An upright fascia heads the removable front cover of a wafer dryer, 527 mm wide, and frames the controller's keypad. Positions are x from the cabinet's middle and z above the bench, in mm: the keypad, 254 × 88, is centred at x -95, z 651.5 just behind the fascia, with digits, keys and power switch inside the middle 232 × 70; two snap studs with M4 threads 6 long hold the cover at x ±239, z 650. Below, at z 598.5, it joins a 12 mm polypropylene panel that leans back by 10° and ends in a tongue 490 wide and 6 high, its front face upright and set back 6 from the panel's, and above it ends level with the roof at z 722; we need 200 a year.

The leaning panel below is PP, so the fascia is too, and the two can be hot-gas welded. It is routed from 12 mm sheet, 527 mm wide and 722 − 598.5 = 123.5 mm high.

The opening of 236 × 74 mm is 2 mm larger all round than the field of digits, keys and switch, and smaller than the keypad, whose edges it hides by 9 mm at the sides and 7 mm above and below. Its front edge has a 4 mm bevel.

A rebate 6 mm deep and 6 mm high along the rear of the foot takes the leaning panel's tongue, which lines the two up for welding. It stops 12.5 mm short of each end, so the tongue doesn't show from the side.

The snap studs screw into blind holes from behind. They are 9 mm deep for the 6 mm threads and leave 3 mm of sheet, so the front stays unbroken.

The part in OpenSCAD (millimetres):

```openscad
// Fascia, lying on its back: x is the cabinet's, y runs up from the keypad's middle,
// 651.5 above the bench, and z = 0 is the front face.

$fn = 96;

eps = 0.01;

SIDES = [-1, 1];
RUN_OUT = 6;

function across(width, y0, y1) = [-width / 2 - RUN_OUT, width / 2 + RUN_OUT, y0, y1];

WIDTH = 527;
HEIGHT = 722;
SHEET = 12;
EDGE = 2;
BEVEL = 3;
CREASE_Z = 598.5;
LAP_W = 490;  // the front panel's tongue, which stands in a rebate of the fascia
LAP_H = 6;
LAP_T = 6;
DADO_R = 5;
SNAPS = [for (s = SIDES) [s * 239, 650]];  // x, z
SNAP_TAP_L = 9;
PANEL_X = -95;
PANEL_Z = 651.5;
OPENING_W = 236;
OPENING_H = 74;
OPENING_R = 6.5;
OPENING_BEVEL = 4;
LAP_REBATE = across(LAP_W, CREASE_Z - PANEL_Z - RUN_OUT, CREASE_Z - PANEL_Z + LAP_H);

// rounded block, whose sides lean out by flare from z0 to z1
module block(w, h, z0, z1, radius, flare = 0) {
    hull()
        for (x = SIDES, y = SIDES)
            translate([x * (w / 2 - radius), y * (h / 2 - radius), z0])
                cylinder(h = z1 - z0, r1 = radius, r2 = radius + flare);
}

module slab(box, z0, z1, radius) {
    translate([(box[0] + box[1]) / 2, (box[2] + box[3]) / 2, 0])
        block(box[1] - box[0], box[3] - box[2], z0, z1, radius);
}

module bore(d, z0, z1) {
    translate([0, 0, z0])
        cylinder(h = z1 - z0, d = d);
}

// sheet with a bevel along its upper edge and smaller ones down its sides
module sheet() {
    y0 = CREASE_Z - PANEL_Z;
    y1 = HEIGHT - PANEL_Z;
    x1 = WIDTH / 2;

    intersection() {
        rotate([90, 0, 90])
            linear_extrude(WIDTH + 2, center = true)
                polygon([[y0, -SHEET], [y1, -SHEET], [y1, -BEVEL], [y1 - BEVEL, 0], [y0, 0]]);
        rotate([90, 0, 0])
            linear_extrude(2 * HEIGHT, center = true)
                polygon([
                    [-x1, -SHEET - 1], [x1, -SHEET - 1],
                    [x1, -EDGE], [x1 - EDGE - 1, 1],
                    [-x1 + EDGE + 1, 1], [-x1, -EDGE]
                ]);
    }
}

module opening() {
    block(OPENING_W, OPENING_H, -SHEET - eps, eps, OPENING_R);
    block(OPENING_W, OPENING_H, -OPENING_BEVEL, eps, OPENING_R, OPENING_BEVEL + eps);
}

difference() {
    sheet();
    translate([PANEL_X, 0, 0])
        opening();
    slab(LAP_REBATE, -SHEET - eps, LAP_T - SHEET, DADO_R);
    for (snap = SNAPS)
        translate([snap[0], snap[1] - PANEL_Z, 0])
            bore(4, -SHEET - eps, SNAP_TAP_L - SHEET);
}
```
